The fork carriage of a 2 t truck runs on four rollers, and each needs an axle stub on the carriage's side plate. That makes 800 a year.

Measure along the roller's axis from the plate's outer face. The plate is 25.4 mm thick with a 25 mm hole on the axis. The roller has a 45 mm bore from 6.85 to 28.85 mm; outside that it is recessed to 66 mm diameter. Its tread is centred at 22 mm and takes 21 kN across the axis. The mast rail's web stands at 38.35 mm.

On assembly the roller must be shifted up to 2 mm either way, by 45 x 55 mm shims, to set its gap to that web. Rollers are changed in service without touching the plate.

I turn the stub from S355, because it is to be welded into a plate of ordinary structural steel. A 24.9 mm spigot, 12 mm long, only places it in the hole. The load goes through a 58 mm collar with a weld round it. With 4 mm fillets, 21 kN x 22 mm give about 63 MPa there, and the 45 mm axle behind the roller sees about 41.

The collar is 4.85 mm thick. That leaves 2 mm for shims before the roller; another 2 mm go behind it, and moving them from one side to the other sets the gap.

A 45 mm circlip holds roller and shims. Its groove begins at 30.85 mm, inside the roller's recess, so the clip needs no extra length. The shims move only the roller, not the stub, and the web may stand 2 mm nearer, at 36.35 mm. A stub that ended at 36.85 mm, 1.5 mm short of the web at its nominal place, would run 0.5 mm into it there. So I end the stub at 35.35 mm. That clears the nearest web by 1 mm and leaves 2.65 mm beyond the groove, enough for a clip that only keeps the roller on. The seat is 44.98 mm, a sliding fit, so a worn roller pulls off by hand.

The part in CadQuery (millimetres):

```python
"""Carriage stub."""

import cadquery as cq

T25 = 25.4
CLIP = {45: (42.5, 1.75, 1.85)}  # DIN 471: groove, ring, groove width
INNER_X = 334.45
INNER_T = 12.7
ROLLER_GAP = 0.5
ROLLER_W, ROLLER_RECESS = 31, 9
SHIM = 2
CARRIAGE_X = 258


def clip_groove(d, seat, z):
    """The ring to cut for a DIN 471 groove that begins at z, on a seat of that diameter."""
    return (
        cq.Workplane("XY", origin=(0, 0, z))
        .circle(seat / 2 + 1)
        .circle(CLIP[d][0] / 2)
        .extrude(CLIP[d][2])
    )


SPIGOT = 25  # stubs are located in a drilled hole and welded round their collar


def stub(collar, width=ROLLER_W):
    end = collar + width + ROLLER_GAP - SHIM - 1  # 1 short of the web where it stands nearest
    spigot = (
        cq.Workplane("XY", origin=(0, 0, -12))
        .circle((SPIGOT - 0.1) / 2)
        .extrude(12)
        .faces("<Z")
        .edges()
        .chamfer(1)
    )
    flange = cq.Workplane("XY").circle(58 / 2).extrude(collar - SHIM).faces(">Z").edges().chamfer(1)
    seat = cq.Workplane("XY").circle(44.98 / 2).extrude(end).faces(">Z").edges().chamfer(1)
    seat = seat.cut(clip_groove(45, 44.98, collar + width - ROLLER_RECESS + SHIM))
    return flange.union(seat).union(spigot)


CARRIAGE_ROLLER_X = INNER_X - INNER_T - ROLLER_GAP - ROLLER_W

result = stub(CARRIAGE_ROLLER_X - CARRIAGE_X - T25)
```
